Hoses to a robot's tool hang from a bar that sticks out sideways beside the tool flange. This part is one half of a split ring that grips the flange, and it holds the bar. Datum: the flange's axis and front face.

- Flange rim: 159.94 mm across, free from 5 to 28 mm behind the face.
- Adapter disc: 200 mm across, from 5 mm behind the face to 13 mm ahead of it.
- Other half: two M8 screws come through it, 130 mm above and below the axis and 16 mm behind the face, square to the joint.
- Bar: 30 mm, level; its axis 30 mm above the flange's and 6 mm behind the face. It begins 114 mm out and has M8 threads in its top at 126 and 152 mm.
- Hose pull: 500 N in any direction, 330 mm out.
- 200 a year.

The ring has to be thin to fit on the rim, yet the bar needs a deep socket. So the part is cut from 40 mm plate on the router and stepped: 20 mm thick round the flange, and 40 mm only from 104 mm outward, where it clears the adapter by 4 mm. 6061 keeps it light at the end of the arm.

The lug is 60 mm long and 48 mm high. The bar stands 50 mm deep in a bore of 30.06 mm, and two screws from above draw it against the wall. About 9 mm of metal remains above and below it, 5 mm in front and behind.

A pull along the flange's axis bends the 20 mm section at the step. Even if only the lug's own 48 mm of width carried it, that would be 500 × 226 / (48 × 20² / 6) = 35 MPa, which is modest.

The ears are 17 mm thick and tapped right through for the ring's screws. The half stops 1 mm short of the joint, so tightening grips the rim.

CAD program (build123d, mm):

```python
"""Ring carrier. The origin lies on the flange's axis, 26 mm behind its front face; x runs outward along the bar (the outrigger), y up and z forward.
OUTRIGGER_Y and LUG_SCREW_YS are measured along x, OUTRIGGER_Z along y."""

import math
from typing import NamedTuple
from build123d import *

PITCH = {3: 0.5, 4: 0.7, 5: 0.8, 6: 1, 8: 1.25, 10: 1.5, 12: 1.75, 16: 2, 20: 2.5, 24: 3}
CLEAR = {3: 3.4, 4: 4.5, 5: 5.5, 6: 6.6, 8: 9, 10: 11, 12: 13.5, 16: 17.5, 20: 22, 24: 25}
SINK = {3: 6.5, 4: 8, 5: 10, 6: 11, 8: 15, 10: 17.5, 12: 20, 16: 26, 20: 33}  # counterbores
PLAY = 0.06
LEAD_IN = 0.8
FLANGE_D = 160
RING_R = 120
RING_T = 20
RING_EAR = (18, 138)
RING_SCREW_Y = 130
OUTRIGGER_D = 30
OUTRIGGER_Y = (114, 424)
OUTRIGGER_Z = 30
RING_LUG, LUG_SCREW_YS = (104, 164, 48, 40), (126, 152)  # the outrigger's socket on the ring: x from and to, height, thickness


def on_x(x, way=1, y=0, z=0):
    return Plane((x, y, z), x_dir=(0, 1, 0), z_dir=(way, 0, 0))


def on_y(y, way=1, x=0, z=0):
    return Plane((x, y, z), x_dir=(1, 0, 0), z_dir=(0, way, 0))


def on_z(z, way=1, x=0, y=0):
    return Plane((x, y, z), x_dir=(1, 0, 0), z_dir=(0, 0, way))


def corners(length, width, x=0, y=0):
    return [(x + i * length / 2, y + j * width / 2) for i in (-1, 1) for j in (-1, 1)]


def broken(points):
    """The outline with each corner that has a third number chamfered by it."""
    out = []
    for before, point, after in zip(points[-1:] + points[:-1], points, points[1:] + points[:1]):
        if len(point) == 2:
            out.append(point)
            continue
        for other in (before, after):
            share = point[2] / math.dist(point[:2], other[:2])
            out.append((point[0] + (other[0] - point[0]) * share, point[1] + (other[1] - point[1]) * share))
    return out


def outline(points, plane=Plane.XY, radii=None):
    """A flat face through the points; radii rounds all corners (a number) or those of the given indices."""
    face = Face(Wire.make_polygon(broken(list(points))))
    for k, radius in (radii if isinstance(radii, dict) else dict.fromkeys(range(len(points)), radii) if radii else {}).items():
        face = face.fillet_2d(radius, [min(face.vertices(), key=lambda v: math.dist((v.X, v.Y), points[k][:2]))])
    return face.moved(plane.location)


def half(points, radii=None):
    """The half section (r, z) of a round piece."""
    return outline(points, Plane.XZ, radii)


def spun(points, plane=Plane.XY, radii=None, seam=0):
    return Solid.revolve(half(points, radii), 360, Axis.Z).moved(plane.location * Rot(0, 0, seam))


def rounded(length, width, radius, x=0, y=0, plane=Plane.XY):
    return outline([corners(length, width, x, y)[k] for k in (0, 2, 3, 1)], plane, radius)


class Seat(NamedTuple):
    """A round machined face, step or bore: all between inner and d is cut from stock above the face to depth below it."""
    face: Plane
    d: float
    depth: float = 0
    inner: float = 0
    stock: float = 0
    fit: bool = False
    spots: tuple = ((0, 0),)
    corner: float = 0  # radius in the corner round the inner diameter

    def solids(self):
        r, top = self.d / 2, self.stock or 0.01
        wall = [(r, -LEAD_IN), (r + LEAD_IN, 0), (r + LEAD_IN, top)] if self.fit else [(r, top)]
        cut = spun([(self.inner / 2, top), (self.inner / 2, -self.depth), (r, -self.depth), *wall], radii={1: self.corner} if self.corner else None)
        return [cut.moved(self.face.location * Pos(*spot)) for spot in self.spots]


class Pocket(NamedTuple):
    """A machined face or pocket of any outline, drawn in the face's own x and y."""
    face: Plane
    shape: Face
    depth: float = 0
    stock: float = 0

    def solids(self):
        return [Solid.extrude(self.shape.moved(Pos(0, 0, -self.depth)), (0, 0, self.depth + (self.stock or 0.01))).moved(self.face.location)]


class Holes(NamedTuple):
    """Holes into a face: "drill", "ream" or "tap", to a depth or through; sink is a counterbore (across, deep); above is what stands over a rough face."""
    face: Plane
    spots: list
    d: float
    depth: float
    kind: str = "drill"
    through: bool = False
    sink: tuple = ()
    pitch: float = 0
    above: float = 0
    point: bool = False  # the drill's point is drawn

    def lead(self):
        return self.pitch or PITCH[self.d]

    def core(self):
        """The drill's diameter and the depth that it reaches."""
        if self.kind == "tap":
            return round((self.d - self.lead()) * 10 + 0.01) / 10, self.depth + (0 if self.through else 2.5 * self.lead())
        return (self.d - (0.25 if self.d > 13 else 0.2), self.depth + (0 if self.through else 0.5)) if self.kind == "ream" else (self.d, self.depth)

    def solids(self):
        (core, deep), top = self.core(), self.above or 0.01
        mouth = [(self.sink[0] / 2, top), (self.sink[0] / 2, -self.sink[1]), (self.d / 2, -self.sink[1])] if self.sink else [(self.d / 2, top)]
        end = [(core / 2, -self.depth), (core / 2, -deep)] if deep > self.depth else []
        cut = spun([(0, top), *mouth, (self.d / 2, -self.depth), *end, (0, -deep - 0.3 * core * self.point)])
        return [cut.moved(self.face.location * Pos(*spot)) for spot in self.spots]


def tapped(face, spots, d, depth, **more):
    return Holes(face, spots, d, depth, "tap", **more)


def cleared(face, spots, screw, depth, sunk=0, **more):
    """Clearance holes for screws of that size, counterbored if sunk is given."""
    return Holes(face, spots, CLEAR[screw], depth, through=True, sink=(SINK[screw], sunk) if sunk else (), **more)


def machine(*features):
    """Cuts seats, pockets and holes out of the piece that is being built."""
    for feature in features:
        if not isinstance(feature, Holes):
            add(feature.solids(), mode=Mode.SUBTRACT, clean=False)
    if holes := [solid for feature in features if isinstance(feature, Holes) for solid in feature.solids()]:
        add(holes, mode=Mode.SUBTRACT, clean=False)


LUG_TOP, LUG_SCREWS = on_y(OUTRIGGER_Z + RING_LUG[2] / 2, 1, 0, RING_LUG[3] / 2), [(y, 0) for y in LUG_SCREW_YS]
RING_STEP = Pocket(on_z(RING_LUG[3]), rounded(RING_LUG[0] + 8, 2 * RING_EAR[1] + 16, 6, RING_LUG[0] / 2 - 4), RING_LUG[3] - RING_T)
RING_SOCKET = Seat(on_x(RING_LUG[1], 1, OUTRIGGER_Z, RING_LUG[3] / 2), OUTRIGGER_D + PLAY, RING_LUG[1] - OUTRIGGER_Y[0], fit=True)
RING_SCREWS = [(y, 0) for y in (-RING_SCREW_Y, RING_SCREW_Y)]
RING_CARRIER_HOLES = [tapped(on_x(1, -1, 0, RING_T / 2), RING_SCREWS, 8, RING_EAR[0] - 1, through=True), cleared(LUG_TOP, LUG_SCREWS, 8, (RING_LUG[2] - OUTRIGGER_D) / 2 + 1)]


def ring_outline(pad):
    """Half of the split ring that grips the flange; pad adds the lug for the outrigger."""
    with BuildSketch() as shape:
        Circle(RING_R)
        Rectangle(2 * RING_EAR[0], 2 * RING_EAR[1])
        if pad:
            with Locations((RING_LUG[1], OUTRIGGER_Z)):
                Rectangle(RING_LUG[1] - FLANGE_D / 2, RING_LUG[2], align=(Align.MAX, Align.CENTER))
        Circle(FLANGE_D / 2 - PLAY / 2, mode=Mode.SUBTRACT)
        split(bisect_by=Plane.YZ.offset(1))
        fillet([v for v in shape.vertices() if abs(math.hypot(v.X, v.Y) - RING_R) < 0.01], 4.2)
    return shape.face()


with BuildPart() as carrier:
    extrude(ring_outline(True), RING_LUG[3], dir=(0, 0, 1))
    machine(RING_STEP, RING_SOCKET, *RING_CARRIER_HOLES)

result = carrier.part
```
